A motor controller board must shed about 18 W into the aluminium floor of a sealed pod. This part fills the space between them.

- Datum: pod axis, floor at z 0.
- The board is 80 mm round with a flat at x −29. It is notched to 6 mm radius round four pod screws on a 40.5 mm radius, at 45° to the x axis.
- It is screwed down on three floor bosses, 6.6 mm across and 0.8 mm high, at (0, 0) and (−14, ±28.5).
- The board's underside is live at up to 50 V, so the part must insulate.
- It must keep contact through vibration and heat cycles without bowing the board.
- Quantity: 1,200 a year.

The gap is 0.8 mm, the height of the bosses. A two-part silicone gap filler of 3 W/m K fills it, spread over the board's outline clear of the bosses and cured with the board screwed down. No screw holds the board beyond x 0, so the fitter presses that half level before the filler sets. It sticks to both faces and sets without pushing. Silicone also insulates.

A soft silicone sheet 1 mm thick, squeezed by 0.2 mm or 20 %, would bow the board. At 20 % a soft grade pushes back with about 0.05 MPa, which is 120 N on the half beyond x 0, where no screw holds the board. As a plain cantilever 40 mm long, the 1.6 mm glass-epoxy board would bend by 0.05 × 40⁴ / (8 × 22,000 × 1.6³ / 12) = 2.1 mm, ten times the squeeze, so its free edge would lift by nearly the whole 0.2 mm and the sheet there would go almost slack.

The pad follows the board's whole outline, notches included, because every square millimetre carries heat. That gives about 4,300 mm². With a grade of 3 W/m K the drop across it is 18 × 0.0008 / (3 × 0.0043) = 1.1 K, so nothing is gained by a dearer grade.

The holes round the bosses are 7.4 mm, 0.4 mm clear all round. The filler is laid short of them and spreads up to there as the board comes down, so that none is caught on top of a boss and lifts the board.

The filler needs no cutting and no tool of its own: a cartridge with a mixing nozzle lays down 4,300 × 0.8 = 3,440 mm³, about 3.4 ml, for each board.

The part in build123d (millimetres):

```python
"""Thermal pad."""

import math
from build123d import *

POD_SCREW_R = 40.5
POD_LOBE = 4.5
ESC_D, ESC_FLAT, ESC_HOLES = 80, -29, [(-14, -28.5), (-14, 28.5), (0, 0)]
ESC_BOSS_D = 6.6
PAD_T = 0.8  # the bosses' height: a gap filler, cured in place, that doesn't push


def polar(r, angle):
    return r * math.cos(math.radians(angle)), r * math.sin(math.radians(angle))


POD_SCREWS = [polar(POD_SCREW_R, a) for a in (45, 135, 225, 315)]


def esc_sketch():
    with BuildSketch() as sketch:
        Circle(ESC_D / 2)
        with Locations(*POD_SCREWS):
            Circle(POD_LOBE + 1.5, mode=Mode.SUBTRACT)
        with Locations((ESC_FLAT, 0)):
            Rectangle(ESC_D, ESC_D, align=(Align.MAX, Align.CENTER), mode=Mode.SUBTRACT)
        with Locations(*ESC_HOLES):
            Circle(1.6, mode=Mode.SUBTRACT)
    return sketch.sketch


with BuildPart() as pad:
    extrude(esc_sketch(), amount=PAD_T, dir=(0, 0, 1))
    with Locations(*ESC_HOLES):
        Hole(ESC_BOSS_D / 2 + 0.4)

result = pad.part
```
